Design the body of a small hydraulic gripper. Heights run along the tool axis, and the collar that you stand on ends at 143.

- Collar: closes a 28 mm diaphragm cylinder. Four M6 screws pass on a 50 mm circle at 45°, four M3 come from behind on 42 mm at 22.5°. Dowels of 6 and 3 mm stand at x +25 and −25.
- Piston: 8 mm rod, and a 20 mm spring that seats at 173. With the fingers open the rod's flat head reaches down to 179.4 and must stop there.
- Fingers: two, 16 mm wide, on pins of 4 × 24 mm at y ±8, height 212.
- Cover: 67.6 mm inside, with a 34.6 mm mouth that the nose passes and that ends at 208, held by two M3 screws at height 146, at 70 and 110°.

The rod pushes up to 1.0 kN and each finger pin takes about 1.1 kN. Relief pressure is 3.2 MPa. The back of the piston must breathe; it works under water. 20 a year.

Cylinder, rod guide and finger pivots must share one axis, so they are one piece of 6061-T6: nose and flange turned, then the cylinder. Paint protects only its outside in water: the cylinder, rod guide, slot and pin holes must keep their fits, so they stay bare. It must therefore be anodised all over, about 0.01 mm thick, before the outside is painted, with the fits cut to allow for that layer.

The flange is 66.8 mm across, inside the cover, and 6 mm thick, with the holes for the collar's screws and dowels. The 28 mm cylinder ends at 173 as the spring's seat, in a 34 mm body. Its 3 mm wall sees 3.2 × 14 / 3 = 15 MPa.

A slot 16.2 mm wide is milled across the nose for the fingers. Its floor at 179.4 is the stop for the rod's head. The two cheeks hold the finger pins in press-fit holes and are about 4.8 mm thick there. The 24 mm pins fill 3.9 mm of that, so 1.1 kN gives 550 / (4 × 3.9) = 35 MPa.

Two 4 mm holes at height 170 let air or water in and out behind the piston.

The model, in CadQuery:

```python
"""Gripper core. Cylinder and finger fork in one; only its nose is seen."""

import math
import cadquery as cq


def cos(angle):
    return math.cos(math.radians(angle))


def sin(angle):
    return math.sin(math.radians(angle))


PITCH = {2.5: 0.45, 3: 0.5, 4: 0.7, 5: 0.8, 6: 1, 8: 1.25}
CLEAR = {2.5: 2.9, 3: 3.4, 4: 4.5, 5: 5.5, 6: 6.6, 8: 9}
PIN_PRESS = 0.02
PIN_FIT = 0.02
LEAD_IN = 0.5
NO_ROOM = 200  # a cut that runs out of the piece
PEG_D = 3

GRIP_BORE = 28
TOOL_PCD = 50
TOOL_ANGLES = (45, 135, 225, 315)
COLLAR_END = 143
CORE_R, CORE_FLANGE, SPRING_SEAT, CORE_END = 17, 6, 173, 219
CORE_PCD = 42
CORE_ANGLES = (22.5, 112.5, 202.5, 292.5)
BREATHER_D, BREATHER_Z = 4, SPRING_SEAT - 3  # the dry side of the gripper's diaphragm breathes and drains under the cover
COVER_R = 36
COVER_END = 208
COVER_ANGLES = (70, 110)
PIVOT, TAIL, LINK_LONG = (8, 212), (8, -14), 14  # finger pivot (y, z); its tail from there
FINGER_WIDE = 16
ROD_D = 8
ROD_SPREAD = 4.3
ROD_EYE = 3.9
FINGER_PIN = 4
ROD_PIN = PIVOT[1] + TAIL[1] - math.sqrt(LINK_LONG**2 - (PIVOT[0] + TAIL[0] - ROD_SPREAD) ** 2)
GRIP_TRAVEL = 7
FORK_FLOOR = ROD_PIN - ROD_EYE - GRIP_TRAVEL  # the rod's head stops on it with the fingers open, short of the links' dead point


def around(radius, angles):
    return [(radius * cos(a), radius * sin(a)) for a in angles]


def tapped(radius, angle, z, size, depth):
    """A blind thread into the rim at that angle, drilled three pitches deeper."""
    core, end = size - PITCH[size], depth + 3 * PITCH[size]
    return (
        cq.Workplane("XY", origin=(0, 0, z))
        .polyline([
            (radius, 0), (radius, size / 2), (radius - depth, size / 2), (radius - depth, core / 2),
            (radius - end, core / 2), (radius - end - 0.18 * core, 0),
        ])
        .close()
        .revolve(360, (0, 0, 0), (1, 0, 0))
        .rotate((0, 0, 0), (0, 0, 1), angle)
    )


top = COLLAR_END + CORE_FLANGE
bore_r, rod_r, flange_r = GRIP_BORE / 2, ROD_D / 2, COVER_R - 2.6

# The half section of a turned piece, through points (radius, z)
core = (
    cq.Workplane("XZ")
    .polyline([
        (bore_r + LEAD_IN, COLLAR_END),
        (flange_r - 0.3, COLLAR_END), (flange_r, COLLAR_END + 0.3),
        (flange_r, top - LEAD_IN), (flange_r - LEAD_IN, top),
        (CORE_R, top), (CORE_R, COVER_END), (CORE_R - 5, CORE_END), (rod_r, CORE_END),
        (rod_r, SPRING_SEAT + LEAD_IN), (rod_r + LEAD_IN, SPRING_SEAT),
        (bore_r, SPRING_SEAT), (bore_r, COLLAR_END + LEAD_IN),
    ])
    .close()
    .revolve(360, (0, 0, 0), (0, 1, 0))
    .faces(">Z").edges(cq.selectors.RadiusNthSelector(-1)).fillet(2)
)

fork = cq.Workplane("XY", origin=(0, 0, FORK_FLOOR)).rect(FINGER_WIDE + 0.2, NO_ROOM).extrude(NO_ROOM)
core = core.cut(fork)

flange = cq.Workplane("XY", origin=(0, 0, top))
core = (
    core.copyWorkplane(flange)
    .pushPoints(around(TOOL_PCD / 2, TOOL_ANGLES)).hole(CLEAR[6], CORE_FLANGE)
    .copyWorkplane(flange)
    .pushPoints(around(CORE_PCD / 2, CORE_ANGLES)).hole(3, CORE_FLANGE)
)

breather = cq.Workplane("XZ", origin=(0, 0, BREATHER_Z)).circle(BREATHER_D / 2).extrude(CORE_R, both=True)
core = core.cut(breather)

for x, d in ((TOOL_PCD / 2, 6), (-TOOL_PCD / 2, PEG_D)):
    core = core.copyWorkplane(flange).pushPoints([(x, 0)]).hole(d + PIN_FIT, CORE_FLANGE)

for side in (1, -1):
    pin = (
        cq.Workplane("YZ")
        .center(side * PIVOT[0], PIVOT[1])
        .circle((FINGER_PIN - PIN_PRESS) / 2)
        .extrude(CORE_R, both=True)
    )
    core = core.cut(pin)

for angle in COVER_ANGLES:
    core = core.cut(tapped(flange_r, angle, COLLAR_END + CORE_FLANGE / 2, 3, 5))

result = core
```
